- Presses down the rubber bung through which a robot's leads leave the turntable, so that the bung grips them and keeps splashes out.
- Datum: the bung's axis on the deck's milled face.
- Bung: Ø58 mm, 22 mm long, in a pocket 18 mm deep. It must end flush with the deck.
- Fourteen leads come up through it, all within 22.7 mm of the axis.
- M6 threads, 15 mm deep, at y −41 and +41 mm.
- A motor flange stands on the same face. Its nearest corner is a 19.3 mm radius centred at x −45.9, y −23.7 mm.
- The deck's milled face is 68 × 110 mm, long side along y.
- 300 a year.

Pulled down flat on the deck, the gland squeezes the bung from 22 to 18 mm, which is 18%. The deck itself sets the squeeze, so nobody has to judge it by torque.

The opening is 48 mm. That clears the outermost lead by 1.3 mm and still leaves a 4 mm ring bearing on the bung's edge. Its mouth is chamfered 2 mm above and 1 mm below, so no lead lies on a sharp edge.

The motor decides the outline. A rectangle round both screws would run into its corner. I use a disc of 31 mm radius that narrows to a 10 mm radius round each screw, and this passes the motor flange with 1.3 mm to spare.

It is milled from 6061, 12 mm thick, with two plain holes for M6 screws.

The model, in build123d:

```python
"""Harness gland."""

import math
from collections import namedtuple
from build123d import *

STOCK = 4
PORT, DRAIN_PORT = 9.728, 16.662  # ISO 7-1 Rp 1/8 and Rp 3/8, for taper plugs that go in with thread sealant
PITCH = {3: 0.5, 4: 0.7, 5: 0.8, 6: 1, 8: 1.25, 10: 1.5, 12: 1.75, 16: 2, 20: 1.5, PORT: 0.907, DRAIN_PORT: 1.337}
TAP_DRILL = {3: 2.5, 4: 3.3, 5: 4.2, 6: 5, 8: 6.8, 10: 8.5, 12: 10.2, 16: 14, 20: 18.5, PORT: 8.6, DRAIN_PORT: 15}
CLEAR = {3: 3.4, 4: 4.5, 5: 5.5, 6: 6.6, 8: 9, 10: 11, 12: 13.5, 16: 17.5}
Seat = namedtuple("Seat", "at face steps rise", defaults=(STOCK + 1,))  # faced to a diameter, then bored: (diameter, depth, lead-in)
Flat = namedtuple("Flat", "at length width corner rise", defaults=(10, STOCK + 1))  # a faced pad
Drilled = namedtuple("Drilled", "at spots d depth spot rise", defaults=(0, 0))  # spot: counterbore or spot face, from rise above the face
Reamed = namedtuple("Reamed", "at spots d depth beyond", defaults=(1,))  # beyond: how far the drill goes past the reamer
Slotted = namedtuple("Slotted", "at ends width depth")  # ends: the centres of its round ends
Tapped = namedtuple("Tapped", "at spots size depth through", defaults=(0,))  # through: how deep the tap drill goes from the face, where it goes on past the thread
Collar = namedtuple("Collar", "at inner outer rise")  # a ring that is faced round a tube
UP = (0, 0, 1)
DOWN = (0, 0, -1)
FRONT = (1, 0, 0)


def face(origin, way):
    """A face through origin that looks that way; its x points forward, or upward on a face that looks along the arm."""
    return Plane(origin, x_dir=UP if way[0] else FRONT, z_dir=way)


def polar(r, angle):
    return r * math.cos(math.radians(angle)), r * math.sin(math.radians(angle))


def corners(length, width):
    return [(a * length / 2, b * width / 2) for a, b in ((1, 1), (-1, 1), (-1, -1), (1, -1))]


BUNG_D = 58
GLAND_BORE = 48
GLAND_THICKNESS = 12
GLAND_SCREWS = [(0, -41), (0, 41)]


def chamfered(profile):
    """The corners of a turned profile (diameter, z), with those that give a third size chamfered."""
    points = []
    for before, (d, z, *size), after in zip(profile[-1:] + profile[:-1], profile, profile[1:] + profile[:1]):
        if not size or not size[0]:
            points.append((d, z))
            continue
        for other in (before, after):
            share = size[0] / math.hypot((other[0] - d) / 2, other[1] - z)
            points.append((d + (other[0] - d) * share, z + (other[1] - z) * share))
    return points


def turn(profile, at=Plane.XY, mode=Mode.ADD, cast=False):
    """Revolves (diameter, z) corners about the z of at; a third size is a chamfer, or on a casting a radius."""
    with BuildSketch(Plane(at.origin, x_dir=at.x_dir, z_dir=-at.y_dir), mode=Mode.PRIVATE) as section:
        Polygon(*[(p[0] / 2, p[1]) for p in (profile if cast else chamfered(profile))], align=None)
        for d, z, *size in profile if cast else []:
            if size:
                fillet(section.vertices().sort_by_distance((d / 2, z, 0))[0], size[0])
    revolve(section.sketch, Axis(at.origin, at.z_dir), mode=mode)


def ring(bore, d, start, end, edge=0):
    return [(bore, start), (d, start, edge), (d, end, edge), (bore, end)]


def string_ways(circles):
    """The angle at which a string leaves each circle (x, y, r) for the next, anticlockwise."""
    return [math.degrees(math.atan2(b[1] - a[1], b[0] - a[0]) - math.acos((a[2] - b[2]) / math.dist(a[:2], b[:2]))) for a, b in zip(circles, circles[1:] + circles[:1])]


def hull(circles, inset=0):
    """The outline that a string takes round circles; one of negative radius presses it in from outside."""
    ways = string_ways(circles)
    on = lambda c, angle: Vector(c[0], c[1]) + Vector(*polar(c[2] - inset, angle))
    edges = []
    for k, (c, following) in enumerate(zip(circles, circles[1:] + circles[:1])):
        sweep = (ways[k] - ways[k - 1]) % math.copysign(360, c[2])
        edges += [Edge.make_three_point_arc(on(c, ways[k] - sweep), on(c, ways[k] - sweep / 2), on(c, ways[k])), Edge.make_line(on(c, ways[k]), on(following, ways[k]))]
    return Face(Wire(edges))


def oblong(length, width, r, x=0, y=0):
    return [(x + a, y + b, r) for a, b in corners(length - 2 * r, width - 2 * r)]


def prism(circles, at, height, mode=Mode.ADD):
    extrude(at * hull(circles), height, dir=at.z_dir, mode=mode)


def ream_drill(hole):
    return hole.d - (0.2 if hole.d < 13 else 0.5)


def hole_profile(hole):
    point = lambda d, depth: [(d, -depth), (0, -depth - 0.3 * d)]
    if isinstance(hole, Tapped):
        core = TAP_DRILL[hole.size]
        return [(0, 0), (hole.size, 0), (hole.size, -hole.depth), (core, -hole.depth), *point(core, hole.through or hole.depth + 3 * PITCH[hole.size])]
    if isinstance(hole, Reamed):
        return [(0, 0), (hole.d, 0), (hole.d, -hole.depth), (ream_drill(hole), -hole.depth), *point(ream_drill(hole), hole.depth + hole.beyond)]
    mouth = [(0, hole.rise), (hole.spot, hole.rise), (hole.spot, 0)] if hole.spot else [(0, 0)]
    return [*mouth, (hole.d, 0), *point(hole.d, hole.depth)]


def seat_profile(seat):
    profile = [(0, seat.rise), *([(seat.face, seat.rise), (seat.face, 0)] if seat.face else [(seat.steps[0][0] + 2 * seat.steps[0][2], seat.rise)])]
    top = 0
    for d, depth, lead in seat.steps:
        profile += [(d + 2 * lead, -top), (d, -top - lead), (d, -depth)] if lead else [(d, -top), (d, -depth)]
        top = depth
    return profile + [(0, -top)]


def machine(*features):
    """Cuts seats, flats, slots and holes."""
    for feature in features:
        if isinstance(feature, Seat):
            turn(seat_profile(feature), feature.at, Mode.SUBTRACT)
        elif isinstance(feature, Collar):
            turn(ring(feature.inner, feature.outer, 0, feature.rise), feature.at, Mode.SUBTRACT)
        elif isinstance(feature, Flat):
            prism(oblong(feature.length, feature.width, feature.corner), feature.at, feature.rise, Mode.SUBTRACT)
        elif isinstance(feature, Slotted):
            prism([(x, y, feature.width / 2) for x, y in feature.ends], feature.at.offset(-feature.depth), feature.depth, Mode.SUBTRACT)
        else:
            with BuildPart(mode=Mode.PRIVATE) as tool:
                turn(hole_profile(feature))
            with Locations(*spots(feature)):
                add(tool.part, mode=Mode.SUBTRACT)


def spots(holes, lift=0):
    return [holes.at.location * Pos(x, y, lift) for x, y in holes.spots]


GLAND_OUTLINE = [(*GLAND_SCREWS[1], 10), (0, 0, BUNG_D / 2 + 2), (*GLAND_SCREWS[0], 10), (0, 0, BUNG_D / 2 + 2)]
GLAND_MOUTHS = [Seat(face((0, 0, z), way), 0, [(GLAND_BORE, GLAND_THICKNESS / 2 + 1, lead)], 0.5) for z, way, lead in ((0, DOWN, 1), (GLAND_THICKNESS, UP, 2))]
GLAND_HOLES = Drilled(face((0, 0, 0), DOWN), GLAND_SCREWS, CLEAR[6], GLAND_THICKNESS + 1)

with BuildPart() as gland:
    prism(GLAND_OUTLINE, Plane.XY, GLAND_THICKNESS)
    machine(*GLAND_MOUTHS, GLAND_HOLES)

result = gland.part
```
